- Joins a robot shoulder's bracket to its motor and holds the fixed ring of a strain wave reducer.
- Datum: the shoulder's axis and the bracket's rear face, z to the motor.
- Bracket: four M4 screws come through it on a 52 mm circle, at 0, 90, 180 and 270°.
- Bearing: outer ring 41 mm across, standing 2.5 mm out of the bracket. This part must clamp it.
- Reducer ring: 50 mm h7, 6 mm wide, its front at z = 27; six M3 screws on 44 mm, the first at 15°. Inside turn a cup 35.3 mm and a nut 34.6 mm across.
- Motor: 50 mm spigot, 9 mm long, with an O-ring; flange face at z = 46.5; four M3 on 56 mm at 0, 60, 180 and 240°.
- A flat face lies 40 mm from the axis.
- Peak torque 9 N m; grease inside.
- 360 a year.

Everything here must share one axis, so I turn it from 6061 bar and bore the seats for bearing and reducer in one chucking.

The outside is 62 mm, which leaves a 6 mm wall round the 50 mm bore and 1.5 mm on each side of the M3 threads in its end. That bore runs 19.5 mm deep and takes both the reducer's ring and the motor's spigot, so they centre each other. A 0.8 mm chamfer leads the O-ring in.

The bearing seat is 2.35 mm deep against the 2.5 mm that stands out. A gap of 0.15 mm stays between the housings, so the screws always clamp the ring. Sealant closes the gap.

Between the seats the bore narrows to 37.5 mm. It clears the turning cup by 1.1 mm, and its shoulder gives the ring a face to be screwed to. The M4 threads are 10 mm deep, the M3 threads 7.5 mm.

The model, in OpenSCAD:

```openscad
// Gear housing. z runs along the shoulder's axis to the motor; the bracket's rear face lies at z = 20, so heights here are 20 more than from that face.

$fn = 96;
eps = 0.01;

LEAD_IN = 0.4;  // chamfer on seats, pilots and shaft ends
PITCH = [[3, 0.5], [4, 0.7]];
TAP_DRILL = [[3, 2.5], [4, 3.3]];

STRAIN_WAVE_CUP_OD = 50;  // circular spline outer diameter, h7
STRAIN_WAVE_CUP_W = 6;  // circular spline width
STRAIN_WAVE_CUP_PCD = 44;  // its bolt circle
STRAIN_WAVE_CUP_L = 28.5;  // length over all
STRAIN_WAVE_CUP_P = 4.0;  // how far the input hub stands above the circular spline
DRIVE_D = 62;
BRACKET_Z = 8;
BRACKET_T = 12;
BRACKET_BACK = BRACKET_Z + BRACKET_T;
ROLLER_D = 41;
ROLLER_W = 8;
ROLLER_Z = 14.5;
ROLLER_BACK = ROLLER_Z + ROLLER_W;
NIP = 0.15;  // the seat is this much shorter than the bearing, which may be 0.1 under size, so that the screws always clamp its outer ring
GEAR_FRONT = BRACKET_BACK + NIP;
NUT_T = 5;
NUT_ROOM = 1;
SPLINE_D = STRAIN_WAVE_CUP_OD;
SPLINE_W = STRAIN_WAVE_CUP_W;
WAVE_L = SPLINE_W + STRAIN_WAVE_CUP_P;
FLEX_L = STRAIN_WAVE_CUP_L - WAVE_L;
SPLINE_TURN = 15;
FLEX_Z = ROLLER_BACK + NUT_T + NUT_ROOM;  // the cup's boss lies on the output shaft's end face
SPLINE_Z = FLEX_Z + FLEX_L;
GEAR_BORE = 37.5;
GEAR_END = SPLINE_Z + 19.5;
BORE_CHAMFER = 0.8;
TIE_CIRCLE = 56;
TIE_ANGLES = [0, 60, 180, 240];

function polar(r, angles) = [for (a = angles) [r * cos(a), r * sin(a)]];

GEAR_SCREWS = polar(26, [0:90:270]);
SPLINE_SCREWS = polar(STRAIN_WAVE_CUP_PCD / 2, [SPLINE_TURN:60:359]);
TIE_SCREWS = polar(TIE_CIRCLE / 2, TIE_ANGLES);

// A tapped hole down from the origin, with the drill that goes before the tap
module tapped(m, depth) {
    drill_depth = depth + 3 * lookup(m, PITCH);
    translate([0, 0, -depth])
        cylinder(d = m, h = depth + eps);
    translate([0, 0, -drill_depth])
        cylinder(d = lookup(m, TAP_DRILL), h = drill_depth + eps);
}

module gear_housing_holes() {
    // bracket
    for (p = GEAR_SCREWS)
        translate([p.x, p.y, GEAR_FRONT]) mirror([0, 0, 1]) tapped(4, 10);
    // spline
    for (p = SPLINE_SCREWS)
        translate([p.x, p.y, SPLINE_Z]) tapped(3, 7.5);
    // motor
    for (p = TIE_SCREWS)
        translate([p.x, p.y, GEAR_END]) tapped(3, 7.5);
}

module gear_housing_body() {
    rotate_extrude($fn = 192)
        polygon([
            // bore
            [ROLLER_D / 2 + LEAD_IN, GEAR_FRONT],
            [ROLLER_D / 2, GEAR_FRONT + LEAD_IN],
            [ROLLER_D / 2, ROLLER_BACK],
            [GEAR_BORE / 2, ROLLER_BACK],
            [GEAR_BORE / 2, SPLINE_Z],
            [SPLINE_D / 2, SPLINE_Z],
            [SPLINE_D / 2, GEAR_END - BORE_CHAMFER],
            [SPLINE_D / 2 + BORE_CHAMFER, GEAR_END],
            // outside
            [DRIVE_D / 2 - LEAD_IN, GEAR_END],
            [DRIVE_D / 2, GEAR_END - LEAD_IN],
            [DRIVE_D / 2, GEAR_FRONT + LEAD_IN],
            [DRIVE_D / 2 - LEAD_IN, GEAR_FRONT]
        ]);
}

difference() {
    gear_housing_body();
    gear_housing_holes();
}
```
